- Tray of a drone's slide-in battery; a lid is welded on its rim. Datum: rim height; x from the craft's centre, rearward.
- Slides forward through a mouth 44.5 mm wide, with its sill 35.95 mm below the rim. The wall's outer face is at x = 46.6.
- Front face at x = -36, with a socket, 21 × 7 mm, centred 3.7 mm below the rim.
- Protection board: 39.6 × 34.3 × 1.6 mm, upright, rear face at x = -28.3.
- Three cells, 65 × 40 × 10 mm, stacked flat from x = -25.5; allow 15% for swelling.
- Latch behind the wall, at x = 54.45: two 2.4 mm stems at y = ±10 and a spring of 3.4 mm bore. It is 1.4 mm thick under the rim and moves down 2.6 mm; its stems stop on a floor 11.4 mm down.
- Drawn out by hand. Rain enters at the latch.
- Flame-retardant; 5,000 a year.

The cells set the depth: 30 mm of stack, 4.5 mm for swelling and a 1.2 mm floor make 35.7 mm. At 44 mm the case clears the mouth by 0.25 mm a side. A draft of 0.7° still leaves 40.8 mm at the floor for 40 mm cells.

Flame-retardant PC-ABS is tough, welds well and moulds this open tray in a straight draw.

Behind the wall the case continues as a shallow nose, 12.6 mm deep, to x = 60. Fingers reach under it, and the latch works inside: two posts, with bores that narrow from 2.6 to 2.45 mm, guide its stems, and a 2.8 mm peg centres the spring.

A full-height bulkhead at x = 39.8 stops the cells and keeps the latch's rain from them; a 2 mm hole behind it drains. A second hole drains the front. Low and high ribs form the board's slot, and a notch in the front wall locates the socket. The slot is 1.85 mm wide at the floor, for a 1.6 mm board may be 10% thicker, 1.76 mm. A slot of 1.6 mm, which opens to only 1.69 mm at the low ribs' tops, would stop such a board on its way down, and it would hold the lid off the rim. The extra 0.25 mm lies at the rear, where the high ribs still leave 1.25 mm to the cells: the socket on the board's front has shoulders that stand only 0.06 mm behind the front wall, so the board can't move forward.

Lugs 1.2 mm proud of the sides catch the craft's rear wall on a hard push. The front lower edge is chamfered to find the sill.

The model, in build123d:

```python
"""Battery case. A thumb on the button and a finger under the nose pinch the pack and draw it out; its lugs meet the rear wall before a hard push can strain the plug."""

import math
from build123d import *

SHUT_OFF = 3  # degrees by which a notch's edges lean, where the mould's halves shut on each other
INSIDE_R, RIB_ROOT_R = 0.65, 0.3  # fillets between walls, and at ribs, bosses and grooves
ARM_TOP = 97
SPINE_H = 9.53
ARM_COVER_T = 0.76
PLATE_T = 1.21
ARM_T = SPINE_H + ARM_COVER_T
ARM_Z = ARM_TOP - ARM_T
NOTCH_X = 47
DRAFT = 1
DRAIN_D = 2
PACK_W, PACK_END, PACK_LUG = 44, 60, (2.4, 1.2)
BUTTON_FROM = 50.6
BUTTON_TO = 58.3
PACK_Z, PACK_FRONT, PACK_BACK, PACK_NOSE_DEPTH, PACK_WALL, PACK_DRAFT = ARM_Z - PLATE_T - 4.4, -36, 46.6, 12.6, 1.2, 0.7
RIB_T = 1
PACK_LEAD_IN = 1.2
CELL_X = -25.5
CELL = (65, 40, 10)
CELLS = 3
SWELL_ROOM = 4.5
CELL_END_GAP = 2.8
PACK_DEPTH = PACK_WALL + CELLS * CELL[2] + SWELL_ROOM
BMS_H = PACK_DEPTH - PACK_WALL - 0.2
SOCKET_W = 21
SOCKET_H = 7
LATCH_T = 1.4
LATCH_TRAVEL = 2.6
STEM_D = 2.4
STEM_Y = 10
SPRING_D = 4.4
SPRING_WIRE = 0.5
BUTTON_X = (BUTTON_FROM + BUTTON_TO) / 2
NOSE_FLOOR = PACK_WALL - PACK_NOSE_DEPTH
PACK_FLOOR = PACK_WALL - PACK_DEPTH
BMS_BACK, BULKHEAD_X = CELL_X - CELL_END_GAP, CELL_X + CELL[0] + RIB_ROOT_R
SOCKET_Z = PACK_Z + PACK_FLOOR + BMS_H - SOCKET_H / 2
BOARD_T = 1.6
BOARD_PLAY = 0.25  # behind the protection board, which may be 10% thicker


def lean(height, angle=DRAFT):
    """How far a wall with that draft leans over that height."""
    return height * math.tan(math.radians(angle))


def oblong(x0, x1, width, radius, y=0):
    return [(x1, y + width / 2, radius), (x0, y + width / 2, radius), (x0, y - width / 2, radius), (x1, y - width / 2, radius)]


def outline(corners, inset=0.0, z=0.0):
    """A face at height z from anticlockwise corners (x, y, radius), with every edge moved in by inset."""
    points, arcs = [Vector(x, y, z) for x, y, _ in corners], []
    for k, (point, (_, _, radius)) in enumerate(zip(points, corners)):
        come, go = (point - points[k - 1]).normalized(), (points[(k + 1) % len(points)] - point).normalized()
        turn = math.atan2(come.cross(go).Z, come.dot(go))
        inward = Vector(0, 0, 1).cross(come + go).normalized()
        point += inward * (inset / math.cos(turn / 2))
        radius = max(radius - math.copysign(1, turn) * inset, 0.2)
        run, rise = radius * math.tan(abs(turn) / 2), radius / math.cos(turn / 2) - radius
        arcs.append((point - come * run, point + inward * math.copysign(rise, turn), point + go * run))
    return Face(Wire([e for k, arc in enumerate(arcs) for e in (Edge.make_line(arcs[k - 1][2], arc[0]), Edge.make_three_point_arc(*arc))]))


def drafted(corners, z0, z1, inset=0.0, angle=DRAFT):
    """The two ends of a loft that starts at z0 and narrows toward z1 by its draft."""
    return [outline(corners, inset, z0), outline(corners, inset + lean(abs(z1 - z0), angle), z1)]


def eased(corners, wall):
    """The same corners for the room behind that wall, where none is tighter than the wall is thick."""
    return [(x, y, max(radius, 2 * wall)) for x, y, radius in corners]


def level(edges, z):
    """Those of the edges that lie flat at height z."""
    return edges.filter_by(lambda edge: all(abs((edge @ t).Z - z) < 1e-3 for t in (0, 0.5, 1)))


def peg(d, z0, z1, angle=DRAFT):
    """A round boss or core pin, d across at z0, that narrows toward z1 by its draft."""
    height = abs(z1 - z0)
    return Solid.make_cone(d / 2, d / 2 - lean(height, angle), height, Plane((0, 0, z0), z_dir=(0, 0, z1 - z0)))


PACK_BOX, PACK_NOSE = oblong(PACK_FRONT, PACK_BACK, PACK_W, 1.6), oblong(PACK_BACK - 8, PACK_END, PACK_W, 1.6)
PACK_LUGS = oblong(NOTCH_X, NOTCH_X + PACK_LUG[0], PACK_W + 2 * PACK_LUG[1], 0.5)
STEMS = [(BUTTON_X, STEM_Y), (BUTTON_X, -STEM_Y)]


def case_body(wall=0.0):
    with BuildPart() as body:
        loft(drafted(eased(PACK_BOX, wall), 0, wall - PACK_DEPTH, wall, PACK_DRAFT))
        loft(drafted(eased(PACK_NOSE, wall), 0, wall - PACK_NOSE_DEPTH, wall, PACK_DRAFT))
        if wall:
            fillet(level(body.edges(), PACK_FLOOR) + level(body.edges(), NOSE_FLOOR), INSIDE_R)
        else:
            with BuildSketch(Plane.XZ):  # lead-in over the sill
                with Locations((PACK_FRONT + lean(PACK_DEPTH, PACK_DRAFT) - 1, -PACK_DEPTH)):
                    RegularPolygon(PACK_LEAD_IN + 1, 4)
            extrude(amount=PACK_W, both=True, mode=Mode.SUBTRACT)
            loft(drafted(PACK_LUGS, 0, 2 - PACK_NOSE_DEPTH, angle=PACK_DRAFT))
    return body.part


def socket_notch():
    """Through the front wall. Its foot locates the socket, and the potting fills the gaps above."""
    sill = SOCKET_Z - SOCKET_H / 2 - PACK_Z - 0.1
    with BuildPart() as notch:
        loft(drafted(oblong(PACK_FRONT - 3, PACK_FRONT + 3, SOCKET_W + 0.2, 0.2), sill, 0, angle=-SHUT_OFF))
    return notch.part


rib = RIB_T + 0.3
with BuildPart() as room:
    add(case_body(PACK_WALL))
    # ribs on each side: a low and a high one make the protection board's slot
    for x, top in ((BMS_BACK - BOARD_T - rib, PACK_FLOOR + 5), (BMS_BACK + BOARD_PLAY, -SOCKET_H)):
        for side in (1, -1):
            loft(drafted(oblong(x, x + rib, 6, 0.5, side * (PACK_W / 2 - 0.5)), PACK_FLOOR, top, angle=0.5), mode=Mode.SUBTRACT)
    # the bulkhead stops the cells, and keeps from them the rain that runs in at the button
    loft(drafted(oblong(BULKHEAD_X, BULKHEAD_X + rib + 0.2, PACK_W, 0.5), PACK_FLOOR, 0, angle=0.5), mode=Mode.SUBTRACT)
    fillet(room.edges().filter_by_position(Axis.X, BULKHEAD_X - 0.1, BULKHEAD_X + rib + 0.3) - level(room.edges(), 0), RIB_ROOT_R)
    with Locations(*STEMS):
        add(peg(STEM_D + 2.4, NOSE_FLOOR, -LATCH_T - LATCH_TRAVEL - 0.3, 0.5), mode=Mode.SUBTRACT)
        add(peg(STEM_D + 0.25, 0, NOSE_FLOOR, 0.5))
    with Locations((BUTTON_X, 0)):
        add(peg(SPRING_D - 2 * SPRING_WIRE - 0.6, NOSE_FLOOR, NOSE_FLOOR + 3), mode=Mode.SUBTRACT)
    fillet(level(room.edges(), NOSE_FLOOR).filter_by(lambda edge: edge.is_closed and edge.radius > SPRING_D / 2), RIB_ROOT_R)
with BuildPart() as case:
    add(case_body())
    add(room.part, mode=Mode.SUBTRACT)
    add(socket_notch(), mode=Mode.SUBTRACT)
    with Locations(((BULKHEAD_X + PACK_BACK) / 2, 0, PACK_FLOOR), (BMS_BACK - BOARD_T - DRAIN_D * 0.8, 0, PACK_FLOOR)):
        Hole(DRAIN_D / 2, PACK_WALL)

result = case.part
```
